- Needed: 50,000 a year, to close the rear of a 63 mm motor and carry its rear bearing.
- Datum: the can's end face z = 0, motor axis; positive z is outward.
- Can: 63 outside, with a seat 58 across and 4 deep. A groove 2.2 wide at radius 29.2 takes a 2 x 6 spring pin, which sets the cap's angle and stands half out.
- Bearing 608 (22 x 7) from z = -1 to 6. Behind it come a wave washer 0.5 high when fitted and a shim 16.1 x 21.9 x 0.5. The bearing must be free to slide.
- Two M4 screws come from the front at radius 25.5, 106° and 286° counter-clockwise from the pin, seen from outside. They end at z = 7.5 and hold the motor together.
- Thrust: 340 N outward on the shim, reversing.
- The cap may stand 12 mm beyond the can.

The cap has to take thrust at its centre and hand it to two screws near its rim. An A380 die casting gives a hollow plate with ribs for this, and only the fits and holes are machined.

The plate is 6 mm deep overall but hollowed to a 2.5 mm floor. A 27 mm hub surrounds the bearing, and four ribs tie it to the rim. The pocket is 22.02 mm, so the 608 can slide under the wave washer. Its floor lies at z = 7, under a boss 30 mm across and 3 mm high. Inside the shim's seat the floor is relieved by 0.4 mm, 15 mm across.

Each screw boss is threaded for about 6.5 mm. A cast funnel, 5 mm across at its end, leads in a long screw that nobody can see during assembly. The spigot is 57.95 mm by 3 mm, with a chamfered edge. The pin's hole is 6 mm deep from the spigot's end, of which 3 mm lie beyond the can's face.

The model, in CadQuery:

```python
"""Rear cap."""

import math
import cadquery as cq

LENGTH = 166.6
WIDTH = 101
CAN_D = 63
CAN_SEAT_D = 58
CAP_T = 6
CAP_BOSS_D = 30
CAP_BOSS_H = 3
DRAFT, CORE_DRAFT, WALL = 1.5, 2, 2.5
SLOPE, CORE_SLOPE = math.tan(math.radians(DRAFT)), math.tan(math.radians(CORE_DRAFT))
LEAD_IN = 0.5
CENTRES = 34
LIP_R = WIDTH - CENTRES - CAN_D / 2
ROOT_R = 0.6
AT_BOSS = LENGTH - LIP_R
AT_END = AT_BOSS - CAP_BOSS_H
AT_CAP = AT_END - CAP_T
SPIGOT_D, SPIGOT_BORE, SPIGOT_L = CAN_SEAT_D - 0.05, 54, 3
TIE_R = 25.5
TIE_ANGLE = 16
TIE_BOSS_D = 8
TIE_FUNNEL_D = 5  # leads the tie screws into the cap's threads
PIN_D = 2
PIN_L = 6
PIN_R = 29.2
PIN_ANGLE = 270 - TIE_ANGLE
PIN_DEPTH = PIN_L - SPIGOT_L
TIES = [(TIE_R, 0), (-TIE_R, 0)]
REAR_BEARING = (8, 22, 7)
REAR_SHIM = (16.1, 21.9, 0.5)
WAVE_H = 0.5
AT_POCKET = AT_BOSS - 2
AT_REAR = AT_POCKET - REAR_SHIM[2] - WAVE_H - REAR_BEARING[2]
CAP_RIBS, CAP_POCKET, CAP_HUB_D, CAP_RELIEF_D, CAP_RELIEF = 4, REAR_BEARING[1] + 0.02, 27, 15, 0.4


def polar(r, degrees):
    return r * math.cos(math.radians(degrees)), r * math.sin(math.radians(degrees))


def turned(points):
    """A profile of (radius, z) points revolved about z."""
    return cq.Workplane("XZ").polyline(points).close().revolve(360, (0, 0, 0), (0, 1, 0))


def rib(start, end, low, top, thickness):
    """A drafted rib along x from start to end, thickness wide at its low side."""
    tip = thickness / 2
    root = tip + (top - low) * SLOPE
    return (
        cq.Workplane("YZ", origin=(start, 0, 0))
        .polyline([(-tip, low), (tip, low), (root, top), (-root, top)])
        .close()
        .extrude(end - start)
    )


def post(d, low, top):
    """A drafted round post, d across at its low end."""
    return turned([(0, low), (d / 2, low), (d / 2 + (top - low) * SLOPE, top), (0, top)])


def cap_skin():
    """The rear cap's outside; z = 0 is the can's end."""
    r, boss = CAN_D / 2, CAP_BOSS_D / 2
    skin = turned([
        (0, -SPIGOT_L),
        (SPIGOT_D / 2, -SPIGOT_L),
        (SPIGOT_D / 2, 0),
        (r, 0),
        (r - CAP_T * SLOPE, CAP_T),
        (boss + CAP_BOSS_H * CORE_SLOPE, CAP_T),
        (boss, CAP_T + CAP_BOSS_H),
        (0, CAP_T + CAP_BOSS_H),
    ])
    return (
        skin.faces("+Z").faces("<Z").edges().fillet(0.5)
        .edges(">Z").fillet(0.4)
        .edges("<Z").chamfer(LEAD_IN)
    )


def cap_room():
    """The hollow of the rear cap round its bearing boss, screw bosses and ribs."""
    floor, mouth, top = CAP_T - WALL, -SPIGOT_L - 1, AT_REAR - AT_CAP
    rim, boss = SPIGOT_BORE / 2, CAP_HUB_D / 2
    room = turned([(0, mouth), (rim + 0.3, mouth), (rim, floor), (boss + 0.25, floor), (boss, top), (0, top)])
    for x, y in TIES:
        room = room.cut(post(TIE_BOSS_D - 0.4, top, floor + 1).translate((x, y, 0)))
    for k in range(CAP_RIBS):
        room = room.cut(rib(boss - 1, rim + 1, 0.5, floor + 1, 2).rotate((0, 0, 0), (0, 0, 1), 360 * k / CAP_RIBS))
    return room.edges().filter(lambda e: max(v.Z for v in e.Vertices()) > floor - 0.01).fillet(ROOT_R)


def tie_funnel():
    top, r = AT_REAR - AT_CAP, TIE_FUNNEL_D / 2
    mouth = -SPIGOT_L - 1
    return turned([(0, mouth), (r + (top - mouth) * CORE_SLOPE, mouth), (r, top), (0, top + r)])


part = cap_skin().cut(cap_room())

# pocket in which the 608 bearing floats
r, top, floor = CAP_POCKET / 2, AT_REAR - AT_CAP, AT_POCKET - AT_CAP
part = part.cut(turned([
    (0, top - 1),
    (r + LEAD_IN + 1, top - 1),
    (r, top + LEAD_IN),
    (r, floor),
    (CAP_RELIEF_D / 2, floor),
    (CAP_RELIEF_D / 2 - 0.3, floor + CAP_RELIEF),
    (0, floor + CAP_RELIEF),
]))

part = (
    part.copyWorkplane(cq.Workplane("XY", origin=(0, 0, CAP_T + CAP_BOSS_H)))
    .pushPoints(TIES)
    .hole(4)
)
for x, y in TIES:
    part = part.cut(tie_funnel().translate((x, y, 0)))

r = PIN_D / 2
pin_hole = turned([(0, -SPIGOT_L - 1), (r, -SPIGOT_L - 1), (r, PIN_DEPTH), (0, PIN_DEPTH + 0.6 * r)])
part = part.cut(pin_hole.translate((*polar(PIN_R, PIN_ANGLE), 0)))

result = part
```
